- Catches a robot joint's motor shaft when power fails: a bolt rises beside the shaft and must stop this ring, while the shaft may slip inside it.
- Datum: shaft axis.
- Hub: 22 mm in diameter. The ring is clamped between a collar and a clamp washer, both 30 mm across, with their faces 2 mm apart.
- Bolt: 6 mm in diameter, its axis 25 mm out and parallel to the shaft. It rises 1.9 mm into the ring's plane. While it is down, its neck, 2 mm in diameter and on the same axis, stands in that plane, and the teeth must pass it.
- Fixed parts begin 24.3 mm from the axis.
- Clutch slips at up to 0.9 N m, on greased faces; the shaft turns at up to 3,670 rpm.
- The shaft should be caught within a quarter turn.
- 2,400 a year.

A quarter turn means four teeth. They reach 23.7 mm out, which clears the fixed parts by 0.6 mm and overlaps the bolt, whose near side is at 22 mm, by 1.7 mm. The tightest place is the bolt's neck, whose near side is at 24 mm: the teeth clear it by 0.3 mm, of which the ring's play on the hub can take 0.15 mm.

Once the ring stands still, the slipping clutch limits the force on a tooth to 0.9 N m / 22.9 mm = 39 N. A tooth 7 mm wide and 2 mm thick then sees some 14 MPa at its root. The catch itself is far harder, because the clutch does not soften the blow of the ring's own mass: at 3,670 rpm its 11 g carry 0.22 J. If tooth and bolt together give by 0.15 mm, the force peaks at 2 x 0.22 J / 0.15 mm = 2.9 kN, and the root sees over 1,000 MPa. So this blow decides the material, ahead of wear at the edges. Steel of 45 HRC yields at some 1,200 MPa, which leaves little in hand, and the 0.15 mm is an estimate: before the series is released, rings must be caught at full speed and their tooth roots checked for bending and cracks. C45 is laser-cut, then quenched and tempered to 45 HRC.

Both faces are ground afterwards, because they are the clutch's friction faces and heat treatment can warp a thin ring. The bore is 22.3 mm, so the ring turns freely on the hub when it slips. Fillets of 2 mm ease the tooth roots.

The model, in build123d:

```python
"""Brake ring."""

from functools import cache
from build123d import *

HUB_R = 11
STAR_T = 2
CLUTCH_PLAY = 0.15
TEETH, TOOTH_R, TOOTH_W, TOOTH_ROOT = 4, 23.7, 7, 17


def star_outline():
    with BuildSketch() as sketch:
        with PolarLocations(TOOTH_R, TEETH):
            Rectangle(TOOTH_R, TOOTH_W)
        Circle(TOOTH_R, mode=Mode.INTERSECT)
        Circle(TOOTH_ROOT)
        fillet([v for v in sketch.vertices() if abs(Vector(v.X, v.Y).length - TOOTH_ROOT) < 0.01 and abs(v.Y) > 0.01], 2)
        Circle(HUB_R + CLUTCH_PLAY, mode=Mode.SUBTRACT)
    return sketch.sketch


@cache
def make_brake_ring():
    """The bolt rises between its teeth."""
    with BuildPart() as part:
        extrude(star_outline(), STAR_T)
    return part.part


result = make_brake_ring()
```
